In a pressure cooker's safety valve a sprung stem holds a seal on its seat until the pressure reaches 100 kPa. Heights are from the face with which the valve body sits on the lid; its shank, with the inlet, reaches 17.5 mm below.

- Seat: a 90° cone, 8 mm wide at height 2 and 6 at height 1, with a 6 mm inlet below and a 10 mm cup above.
- Seal: O-ring 4 × 1.5, its centre at height 1.6 when closed.
- Spring: 7.2 outside, 6 inside. It pushes down with 3.4 N at height 3.85 and ends above in a screw's pocket, whose roof is at 14.35.
- The screw has a 4.3 mm bore for the stem and ends at 17.35.
- A plastic cap, bore 3.95 and 4 deep, sits from height 18.2 and must not slip when lifted.
- Lift limited to 2.5 mm.
- Steam, 125 °C; 30,000 a year.

One headed pin in stainless 304 can carry seal, spring and cap, so nothing needs joining.

From below:

- A 5 mm nose enters the inlet. Its groove, 4 mm in diameter and 1.6 wide, holds the O-ring.
- An 8 mm collar, 1.5 thick, backs the ring and gives the spring its seat at height 3.85. The gap round it in the cup is 28 mm², as large as the inlet, so it does not choke the steam.
- A 5.5 mm shank centres the spring. It ends in a shoulder at 11.85, which meets the pocket's roof after exactly 2.5 mm.
- A 4 mm top slides in the screw's bore and ends at 22.2, the full depth of the cap.

The groove is rolled, and so is a knurl on the top that grips the cap. Guided above and centred by the cone below, the stem settles back on its seat by itself.

The part in CadQuery (millimetres):

```python
"""Valve stem. The spring stands on its collar, centred by its shank, whose shoulder limits the lift. The top is knurled for the cap."""

import cadquery as cq

VALVE_H = 18
CUP_Z = 2
VALVE_LIFT = 2.5
SPRING_L = 10.5
STEM_D, STEM_TOP_D, STEM_HEAD_D, STEM_HEAD_H, NOSE_D, NOSE_L = 5.5, 4, 8, 1.5, 5, 2.4
STEM_RING, STEM_CORD, RING_Z = 4, 1.5, CUP_Z - 0.4  # O-ring 4 x 1.5
RED_Z = VALVE_H + 0.2
RED_GRIP = 4
STEM_GROOVE = STEM_CORD + 0.1
STEM_HEAD_Z = RING_Z + STEM_CORD / 2
SPRING_Z = STEM_HEAD_Z + STEM_HEAD_H


def stem_section():
    nose, head, r, top = NOSE_D / 2, STEM_HEAD_D / 2, STEM_D / 2, STEM_TOP_D / 2
    low, stop, end = STEM_HEAD_Z - NOSE_L, SPRING_Z + SPRING_L - VALVE_LIFT, RED_Z + RED_GRIP
    ring, groove = STEM_RING / 2, STEM_HEAD_Z - STEM_GROOVE
    return [(0, low), (nose - 0.3, low), (nose, low + 0.3), (nose, groove), (ring, groove), (ring, STEM_HEAD_Z),
            (head, STEM_HEAD_Z), (head, SPRING_Z), (r, SPRING_Z),
            (r, stop), (top, stop), (top, end - 0.5), (top - 0.3, end), (0, end)]


stem = cq.Workplane("XZ").polyline(stem_section()).close().revolve(360, (0, 0, 0), (0, 1, 0))

result = stem
```
